Front half of a toy robot's right arm with its shoulder armour. The back half meets it on the plane through the shoulder axis. Datum: that axis, at the arm's inner face; "out" is away from the body.

- Shoulder shaft: 11 mm across to 11.35 out, then 8 to 15.85, with an O-ring (6 × 1.5) at 13.6, then a 10.6 flange to 17.35. The arm must turn on it by hand, gripped by the ring at 20 to 25% squeeze.
- Fist: an 18 × 14 neck, hanging 10 degrees outward on an axis through 37.6 out, 61 down; a 22 × 18 flange above it starts 4.3 below that point.
- Back half: screws (2.2) at 22.6 out, 3 down and 36.6 out, 49 down; peg socket at 27.1 out, 27 down.
- Shoulder ornament: 3.6 pegs on the joint plane at 7.8 out, 9.4 up and 20.5 out, 12.3 up; they are 2.6 long and point down, 13 degrees outward.
- Load: 67 N down at 49.6 out, 74 down, for ten seconds.
- 100,000 a year.

The arm closes round both its joints, so fist and shaft need no fasteners. I mould it in ABS with 1.25 mm walls; armour, bands and cuff are part of the one shell.

Two seats carry the shaft: one at the inner face, 2.2 wide, and one 4 wide round the 8 mm tip. The second is trapped between the shaft's step and its flange, and keeps the arm on. Its 8.3 bore squeezes the ring by 23%.

These seats are only 12.5 apart, so the pull at the fist loads the outer one with 67 × 48.5 / 12.5 = 260 N. The joint plane contains that load, and both halves share it. A web below the shaft ties the seats together. This remains the place to watch in a pull test.

Screw bosses enter the back half by 1.2, and a peg between them lines up the seam. The cuff's end wall holds the fist's flange.

CAD program (CadQuery, mm):

```python
"""Right arm front, drawn as a left one and mirrored at the end.

The origin lies on the joint plane, 35.4 inboard of the brief's datum and 161 below it.
In the result -X is out, +Y is up and +Z is forward.
"""

import math
import cadquery as cq

ON = "on a curve"
WALL, RIB = 1.5, 1.1
SKIN = 1.25  # of the sculpted shells
DRAFT = 1.5
PIN_DRAFT = 0.8
UNDER = 1  # sculpted bodies start this far behind their parting plane
FAR = 42  # beyond every shell
PLAY = 0.15  # a side, between moulded pieces that move
RUN = 0.2
LEAN = 0.1  # draft on the walls of a half-round groove
SEAT = 0.1  # a side round the fist's neck, and across an ornament's peg
LINE_W, LINE_DEEP = 0.7, 0.35  # panel lines
SHOULDER_Z = 161
PILOT = 1.75
BOSS = 4.4
SPIGOT = 1.2
PEG, PEG_L = 2.2, 2


def box(x0, x1, y0, y1):
    return [(x0, y0), (x1, y0), (x1, y1), (x0, y1)]


SHAFT_D = 11
SHAFT_TIP = 8
SHAFT_FLANGE = 10.6
SHAFT_FLANGE_T = 1.5
SHOULDER_SEAT_W = 2.2
SHOULDER_SEAT_H = 16
SHOULDER_RING_X, RING_SEAT_W = 49, 4
SHOULDER_WEB = 6.1  # from the shaft's axis to the web below it, which ties its seats together
ARM_X = 35.4
SHOULDER = [(x, -top, -low, high, full) for x, low, top, high, full in
            [(ARM_X, 142.5, 180, 19.5, 2.3), (45, 142.5, 183, 20.5, 2.3), (56, 143, 182, 19.5, 2.3), (65, 145, 177, 15.5, 2.3), (70, 149, 168, 10, 2.2), (72.4, 153, 162, 4.5, 2)]]
CAP_AT, CAP_TILT = (ARM_X, 168.6), 13
SLEEVE = [(30, 134), (39.4, 134), (44.4, 145, ON), (47.6, 156, ON), (50.4, 164, ON), (54.6, 167.4), (63, 162, ON), (76, 155.6), (80, 178.9), (30, 167.35)]  # closed round the upper arm, without an undercut
SHOULDER_PLATE = [(36.4, 155.6), (43.2, 164), (41, 168.2), (36.4, 167.6)]
SLEEVE_RIM = [(37.2, 134.4), (39.5, 134.1), (44.5, 145, ON), (47.7, 156, ON), (50.5, 164, ON), (54.6, 167.3), (57, 167.4), (56, 169.6), (53, 169), (48.4, 165, ON), (45.4, 156.4, ON), (42.2, 145.6, ON)]
SHOULDER_BAND = [(55.6, 167.6), (63.4, 162.6, ON), (77, 156.2), (77, 161), (66, 168.2, ON), (58.6, 172.6)]
CAP_PEGS, CAP_PEG, CAP_PEG_L = [(0, 8), (0, 21)], 3.6, 2.6
UPPER_ARM = [(117, 56, 78, 10, 2), (126, 55, 74.5, 9.5, 2), (136, 53.5, 70.5, 8.8, 2), (144, 48.5, 67.5, 10.5, 2), (152, 41.5, 65.5, 13.5, 2), (160, 41, 65, 15, 2), (168, 43, 62, 12, 2)]
ELBOW_BAND = [(49, 120), (71.6, 120), (71.6, 139.4), (64.7, 135, ON), (57.3, 132.4, ON), (49, 131.4)]
FOREARM = [(97, 55, 91.5, 15.6, 2.2), (103, 54, 92, 16.4, 2.2), (112, 52, 90.5, 16.5, 2.2), (122, 51, 86.5, 14, 2.2), (130, 51.5, 81.5, 11.5, 2.1), (138, 52.5, 76, 9.5, 2), (148, 55, 72.5, 7.5, 2)]
ELBOW_GUARD = [(45, 96), (98, 105.4), (98, 152), (67.6, 152), (69.8, 139, ON), (69.4, 130.2, ON), (66.2, 124.8, ON), (61.6, 123.6, ON), (56, 126.4, ON), (45, 133)]
ELBOW_HOLLOW = 141  # above it the guard is solid
FOREARM_BAND = [(72.8, 104), (82.4, 105), (82.6, 116, ON), (84.2, 122.4, ON), (87, 125), (94, 125.4), (94, 136), (77, 135.6), (76, 131.5), (77.5, 123), (75.6, 118.1), (72, 117.4), (70.7, 110)]
FOREARM_LINE = [(66.4, 123), (72.6, 116.6)]
CUFF = [(94, 55.5, 91.5, 14.5, 2.2), (97.5, 53, 94, 17, 2.2), (105, 52.5, 95, 18.4, 2.2)]
CUFF_AT, CUFF_TILT = (73, 100), 10
WRIST_W = 18
WRIST_H = 7
ARM_SCREWS = [(58, 158), (72, 112)]
ARM_PEGS = [(62.5, 134)]
SHAFT_STEP, SHAFT_END = (SHOULDER_RING_X + way * (RING_SEAT_W / 2 + PLAY + LEAN) for way in (-1, 1))


def slope(degrees):
    return math.tan(math.radians(degrees))


def place(values, value):
    """How many of the rising values are not above value."""
    return sum(v <= value for v in values)


def eased(rows):
    """A curve through the rows that never overshoots them: a function of 0 to 1, and its length."""
    pairs = list(zip(rows, rows[1:]))
    steps = [math.hypot(b[0] - a[0], max(abs(q - p) for p, q in zip(a[1:4], b[1:4]))) for a, b in pairs]
    rates = [[(q - p) / h for p, q in zip(a, b)] for (a, b), h in zip(pairs, steps)]
    turns = [rates[0], *([2 * p * q / (p + q) if p * q > 0 else 0 for p, q in zip(a, b)] for a, b in zip(rates, rates[1:])), rates[-1]]
    run = [0]
    for step in steps:
        run.append(run[-1] + step)

    def row(share):
        k = min(max(place(run, share * run[-1]) - 1, 0), len(steps) - 1)
        h = steps[k]
        t = (share * run[-1] - run[k]) / h
        return [(1 + 2 * t) * (1 - t) ** 2 * a + t * (1 - t) ** 2 * h * p + t * t * (3 - 2 * t) * b + t * t * (t - 1) * h * q
                for a, b, p, q in zip(rows[k], rows[k + 1], turns[k], turns[k + 1])]

    return row, run[-1]


def on_row(row, turn):
    """The point of a row's half section at turn, which runs from 0 to 1."""
    y, x0, x1, high, full = row
    half, high = (x1 - x0) / 2, high + UNDER
    c, s = math.cos(math.pi * turn), math.sin(math.pi * turn)
    reach = (abs(c) ** full + abs(s) ** full) ** (-1 / full)
    return cq.Vector((x0 + x1) / 2 + (half - slope(DRAFT) * high * reach * s) * reach * c, y, high * reach * s - UNDER)


def hull(rows, grow=0, start=None, end=None, turn=0):
    """Half a sculpted body, lofted along y through rows (fullness 2 is an ellipse, 5 nearly square).
    grow offsets its surface, start and end shorten it, and turn swings it about the origin."""
    row, length = eased(rows)
    heights = [row(k / 400)[0] for k in range(401)]
    ends = [0, 1]
    for i, y in enumerate((start, end)):
        if y is not None:
            k = min(max(place(heights, y), 1), 400)
            ends[i] = (k - 1 + (y - heights[k - 1]) / (heights[k] - heights[k - 1])) / 400
    count = min(max(round(length * (ends[1] - ends[0]) / 3), 5), 24)
    grid = []
    for i in range(count + 1):
        share = ends[0] + (ends[1] - ends[0]) * i / count
        here, before, after = row(share), row(share - 0.5 / count), row(share + 0.5 / count)
        line = []
        for t in (j / 18 for j in range(19)):
            normal = (on_row(after, t) - on_row(before, t)).cross(on_row(here, min(t + 0.02, 1)) - on_row(here, max(t - 0.02, 0)))
            line.append(on_row(here, t) + normal.normalized() * grow)
        line[0].z = line[-1].z = -UNDER
        if i in (0, count):  # flat ends, with draft
            level = sum(p.y for p in line) / len(line)
            line = [cq.Vector(p.x, level + p.z * slope(DRAFT) * (-1 if i else 1), p.z) for p in line]
        grid.append(line)
    sheet = cq.Face.makeSplineApprox(grid, tol=0.04, minDeg=3)
    first, *rims, last = sorted(sheet.Edges(), key=lambda e: e.startPoint().y + e.endPoint().y)
    chords = [cq.Edge.makeLine(e.startPoint(), e.endPoint()) for e in (first, last)]
    caps = [cq.Face.makeFromWires(cq.Wire.assembleEdges(edges), [])
            for edges in ([first, chords[0]], [last, chords[1]], [*rims, *chords])]
    solid = cq.Solid.makeSolid(cq.Shell.makeShell([sheet, *caps])).fix()
    body = cq.Workplane(obj=solid)
    return body.rotate((0, 0, 0), (0, 0, 1), turn) if turn else body


def outline(points, z=0, grow=0):
    """A closed wire through the points, grown outward."""
    flat = [cq.Vector(p[0], p[1], 0) for p in points]
    way = math.copysign(1, sum(a.cross(b).z for a, b in zip(flat, flat[1:] + flat[:1])))
    moved = []
    for before, here, after in zip(flat[-1:] + flat[:-1], flat, flat[1:] + flat[:1]):
        a, b = ((q - p).normalized().cross(cq.Vector(0, 0, way)) for p, q in ((before, here), (here, after)))
        moved.append(here + (a + b) * (grow / (1 + a.dot(b))) + cq.Vector(0, 0, z))

    def straight(k):
        return (flat[k] - flat[k - 1]).cross(flat[(k + 1) % len(flat)] - flat[k]).Length < 1e-6

    corners = [k for k, p in enumerate(points) if len(p) == 2 and not straight(k)]
    edges = []
    for i, j in zip(corners, [*corners[1:], corners[0] + len(points)]):
        run = (moved * 2)[i:j + 1]
        curved = any(len(p) > 2 for p in (points * 2)[i:j])
        edges.append(cq.Edge.makeSpline(run) if curved else cq.Edge.makeLine(run[0], run[-1]))
    return cq.Wire.assembleEdges(edges)


def prism(points, z0=-0.5, z1=FAR, grow=0, draft=DRAFT, true_at=None):
    """An outline drawn from z0 to z1, narrowing upward by draft; it has its true size at z0 or at true_at."""
    at = z0 if true_at is None else true_at
    wires = [outline(points, z, grow - (z - at) * slope(draft)) for z in (z0, z1)]
    return cq.Workplane(obj=cq.Solid.makeLoft(wires, True))


def pocket(points, z0, z1=FAR, grow=0):
    """The same, widening upward: a pocket seen from outside, or a rib or pad seen from inside."""
    return prism(points, z0, z1, grow, draft=-PIN_DRAFT)


def panel_line(rows, line):
    """What is cut from a body to groove it along this line."""
    a, b = (cq.Vector(x, y, 0) for x, y in line)
    n = (b - a).normalized().cross(cq.Vector(0, 0, 1)) * (LINE_W / 2)
    strip = pocket([(p.x, p.y) for p in (a + n, b + n, b - n, a - n)], -0.4, 30, grow=-0.08)
    return strip.cut(hull(rows, -LINE_DEEP))


def taper(spot, d, z0, z1, draft=PIN_DRAFT):
    """A round pin, boss or hole of d at z0, which widens toward z1."""
    wide = d + 2 * abs(z1 - z0) * slope(draft)
    low, high = (d, wide) if z1 > z0 else (wide, d)
    cone = cq.Solid.makeCone(low / 2, high / 2, abs(z1 - z0))
    return cone.moved(cq.Location((*spot, min(z0, z1)), (0, 0, 37)))


def turned(profile, origin, way):
    """A profile (along, radius) revolved about a line in the parting plane."""
    origin, along = cq.Vector(origin), cq.Vector(way).normalized()
    wire = cq.Wire.makePolygon([origin + along * a - cq.Vector(0, 0, r) for a, r in profile], close=True)
    return cq.Solid.revolve(wire, [], 360, origin, origin + along)


def barrel(d, a0, a1, origin, way):
    return turned([(a0, 0), (a0, d / 2), (a1, d / 2), (a1, 0)], origin, way)


SHOULDER_AXIS = ((0, SHOULDER_Z, 0), (1, 0, 0))


def shoulder_web(x0, x1):
    y = SHOULDER_Z - SHOULDER_WEB
    return pocket(box(x0, x1, y - RIB / 2, y + RIB / 2), -2, 30)


def shoulder_seat(x0, x1, taller=0):
    return pocket(box(x0, x1, SHOULDER_Z - SHOULDER_SEAT_H / 2, SHOULDER_Z + SHOULDER_SEAT_H / 2 + taller), -2, 30)


CUFF_TURN = ((*CUFF_AT, 0), (*CUFF_AT, 1), CUFF_TILT)
CAP_FRAME = cq.Plane(origin=(*CAP_AT, 0), xDir=(0, 0, 1), normal=(-math.sin(math.radians(CAP_TILT)), math.cos(math.radians(CAP_TILT)), 0))
WRIST = box(CUFF_AT[0] - WRIST_W / 2, CUFF_AT[0] + WRIST_W / 2, CUFF[0][0] - 1.5, CUFF[0][0] + WALL + 1)


def arm_front_skin():
    return (
        hull(SHOULDER, turn=-90).intersect(prism(SLEEVE, draft=1))
        .union(hull(SHOULDER, 0.6, turn=-90).intersect(prism(SHOULDER_PLATE, 10, true_at=19)))
        .union(hull(SHOULDER, 0.8, turn=-90).intersect(prism(SHOULDER_BAND, draft=2.5, true_at=5)))
        .union(hull(SHOULDER, 0.5, turn=-90).intersect(prism(SLEEVE_RIM, draft=1)))
        .union(hull(UPPER_ARM))
        .union(hull(UPPER_ARM, 1.1, 119, 144).intersect(prism(ELBOW_BAND, true_at=8)))
        .union(hull(FOREARM).intersect(prism(ELBOW_GUARD, draft=6, true_at=11)).cut(panel_line(FOREARM, FOREARM_LINE)))
        .union(hull(FOREARM, 1.3).intersect(prism(FOREARM_BAND, draft=2.5, true_at=12)))
        .union(hull(CUFF).rotate(*CUFF_TURN))
        .cut(cq.Workplane("XY").rect(500, 500).extrude(-10))
    )


def arm_hollow():
    room = (
        hull(SHOULDER, -SKIN, start=ARM_X + WALL, turn=-90).intersect(prism(SLEEVE, grow=-SKIN, draft=1))
        .union(hull(UPPER_ARM, -SKIN, end=166))
        .union(prism(box(SHOULDER_RING_X - 2, ARM_SCREWS[0][0] + 2.4, SHOULDER_Z, SHOULDER_Z + 8.6), -0.7, 5.4))
        .union(hull(FOREARM, -SKIN, end=ELBOW_HOLLOW)
               .intersect(prism([(45, 93.4), (98, 102.8), *ELBOW_GUARD[2:]], -0.7, grow=-WALL, draft=6, true_at=11)))
        .union(hull(CUFF, -SKIN, start=CUFF[0][0] + 0.5, end=CUFF[-1][0] - 1.3).rotate(*CUFF_TURN))
        .union(prism(WRIST, -0.6, WRIST_H + SEAT, grow=SEAT).rotate(*CUFF_TURN))
        .cut(shoulder_seat(ARM_X, ARM_X + SHOULDER_SEAT_W))
        .cut(shoulder_seat(SHOULDER_RING_X - RING_SEAT_W / 2, SHOULDER_RING_X + RING_SEAT_W / 2, 3))
        .cut(shoulder_web(ARM_X + 1, SHOULDER_RING_X))  # the arm's top is the upper web
    )
    r, tip, flange = (SHAFT_D + RUN) / 2, SHAFT_TIP / 2 + PLAY, SHAFT_FLANGE / 2 + 2 * PLAY
    near, far, end = SHAFT_STEP + PLAY, SHAFT_END - PLAY, SHAFT_END + SHAFT_FLANGE_T + 0.5
    room = room.union(turned([(ARM_X - 1, 0), (ARM_X - 1, r), (near - LEAN / 2, r), (near, tip), (far, tip), (far + LEAN / 2, flange), (end, flange), (end + LEAN, 0)], *SHOULDER_AXIS))
    for _, y in CAP_PEGS:
        room = room.union(barrel(CAP_PEG + SEAT, -CAP_PEG_L - 0.4, 1, CAP_FRAME.toWorldCoords((0, y)), CAP_FRAME.zDir))
    return room


def arm_front_room():
    room = arm_hollow()
    # bosses that the screws cut into, cored to these heights
    for spot, z in zip(ARM_SCREWS, (10.4, 14.4)):
        room = room.cut(taper(spot, BOSS - 0.04, -SPIGOT - 1, FAR))
        room = room.union(taper(spot, PILOT + 0.05, -0.5, z, draft=-PIN_DRAFT))
    # posts that carry a locating peg
    for spot in ARM_PEGS:
        room = room.cut(taper(spot, PEG + 0.6, -2, FAR))
    return room


def make_left_arm_front():
    """A half shell: its skin less its room, with spigots and pegs that stand past the parting."""
    part = arm_front_skin().cut(arm_front_room())
    for spot in ARM_SCREWS:
        spigot = cq.Workplane(obj=taper(spot, BOSS, 0, -SPIGOT, draft=-2))
        part = part.union(spigot.cut(taper(spot, PILOT + 0.04, 0, -SPIGOT, draft=3)))
    for spot in ARM_PEGS:
        part = part.union(taper(spot, PEG, 0, -PEG_L, draft=-2))
    return part


part = make_left_arm_front()

result = part.mirror("YZ")
```
